We need 1,500 needles a year for a marking spray gun. The needle shuts off paint at 6 bar and meters it over a 3 mm lift. Distances run back from the nozzle's mouth, with the gun shut.

The nozzle has a 1 mm orifice, 2.4 mm long, then a 60° conical seat opening to 4 mm. Dried paint must be cleared from the orifice at each closing. A PTFE packing with a 2 mm bore grips at 43 mm, and an O-ring for a 2 mm rod sits at 70 mm. The needle is pushed through both from behind, point first. Two M2 nuts, each 3 mm long, sit on the tail with the first one's front face at 96 mm. They must be adjustable. A spring of 2.7 mm inside diameter presses on them with 14 N, and a pin inside it starts at 108.8 mm. If the needle sticks, the nuts are pulled back with up to 105 N.

The two seals want one smooth diameter, so the needle is a 2 mm stainless rod, cut to 103 mm, ground and passivated. There is no step for the packing or O-ring to catch on.

The front has two tapers. A slim point grows from 0.6 mm at the tip to 0.9 mm over 2.3 mm. It fills most of the 1 mm orifice, reaches its mouth when shut, and opens the flow gradually as it withdraws. Behind it a 60° cone widens to 2 mm and seats on the nozzle between 1 and 2 mm diameter. That is 2.4 mm² seen end-on, so the full 14 N would press it with about 6 MPa, ten times the paint's pressure. The packing and O-ring drag on the needle as it closes and take part of that force. If they took half, 3 MPa would be left, still five times the paint's pressure. The point also leads the needle through the seals.

The last 8 mm are threaded M2. That covers both nuts with 1 mm to spare at each end, and stops 5.8 mm short of the pin. A 105 N pull on the thread's 2.07 mm² gives 51 MPa.

The model, in FreeCAD:

```python
"""Needle."""

from math import radians, tan

import FreeCAD as App
import Part
from FreeCAD import Vector


def point(d, angle=118):
    """Length of a drill's point."""
    return d / 2 / tan(radians(angle / 2))


M2_D = 2
M2_PITCH = 0.4
M2_NECK = M2_D - 1.4 * M2_PITCH  # small end of the starting chamfer
ORIFICE = 1
ORIFICE_L = 2.4
VALVE_ANGLE = 60
NEEDLE_D = 2
NEEDLE_L = 103
NEEDLE_TIP_D = 0.6
NEEDLE_POINT_D = 0.9
NEEDLE_NOSE = [(0, NEEDLE_TIP_D), *[(ORIFICE_L + point(d - ORIFICE, VALVE_ANGLE), d) for d in (NEEDLE_POINT_D, NEEDLE_D)]]


def turned(*outline):
    """Revolves an outline of (x, diameter) points about the x axis."""
    points = [Vector(x, d / 2, 0) for x, d in outline]
    start = Vector(points[0].x, 0, 0)
    end = Vector(points[-1].x, 0, 0)
    profile = Part.Face(Part.makePolygon([start, *points, end, start]))
    return profile.revolve(Vector(0, 0, 0), Vector(1, 0, 0), 360)


needle = turned(*NEEDLE_NOSE, (NEEDLE_L - (M2_D - M2_NECK) / 2, NEEDLE_D), (NEEDLE_L, M2_NECK))

result = needle
Part.show(result)
```
